Each jaw of a crate gripper is carried by a round rod that slides in two 16 mm plain bushes, reaching from 130 to 150 mm on both sides of the gripper's centre. The jaw's carrier holds the rod in a reamed 16 mm bore from 25 to 110 mm, and an 8 mm pivot pin crosses both at 42.3 mm. There a link pulls up with 390 N, while the crate pulls down with the same force, at 294 mm when it is the longest. The rod moves 5 mm inward and 20 mm outward, and the other jaw's 16 mm guide bush runs along its far half. The gripper gets knocked and wiped down. With two in each gripper, 400 rods are needed a year.

Length follows from the travel. When the jaw opens by 20 mm, the far end must still fill its bush, which calls for at least 170 mm from the centre. I make the rod 366 mm long, 183 mm each way, so 13 mm still shows beyond the bush.

The two forces, up to 252 mm apart, turn the rod with 98 N m. The bushes, 280 mm apart, answer with 351 N each, which bends a rod that fits the carrier's bore closely with 58 N m at the bore's inner edge, or about 145 MPa. Stainless 304 bar carries that and needs no coating that could wear off.

The rod has to be smooth where three bushes run, so I buy ground bar. It is only faced, chamfered by 1 mm and cross-reamed to 8 mm for the pivot pin, inside the carrier.

Plain bushes of 16 mm need a shaft to f7, 15.966 to 15.984 mm, so the bar is ground to that size, and I draw it at 15.975 mm. Bar of 5/8 inch, or 15.875 mm, misses that by 0.09 mm. It also rocks on the pivot pin in the carrier's bore, so the bending can peak at the pin's hole, with 64 N m or about 200 MPa, which is where soft 304 begins to yield.

CAD program (CadQuery, mm):

```python
"""Slide rod."""

import math
import cadquery as cq

STEM_PIN_Z = 62
ROD_D = 16
ROD_L = 366
ROD_Z = 14
LINK_L = 64
PIVOT_D = 8
PIVOT_X = math.sqrt(LINK_L ** 2 - (STEM_PIN_Z - ROD_Z) ** 2)

slide_rod = (
    cq.Workplane("XY")
    .cylinder(ROD_L, (ROD_D - 0.025) / 2)        # bar ground to f7, for its plain bushes
    .faces("|Z")
    .edges()
    .chamfer(1)
)
slide_rod_hole = (
    cq.Workplane("XZ", origin=(0, 0, PIVOT_X))
    .circle(PIVOT_D / 2)
    .extrude(ROD_D, both=True)
)

result = slide_rod.cut(slide_rod_hole)
```
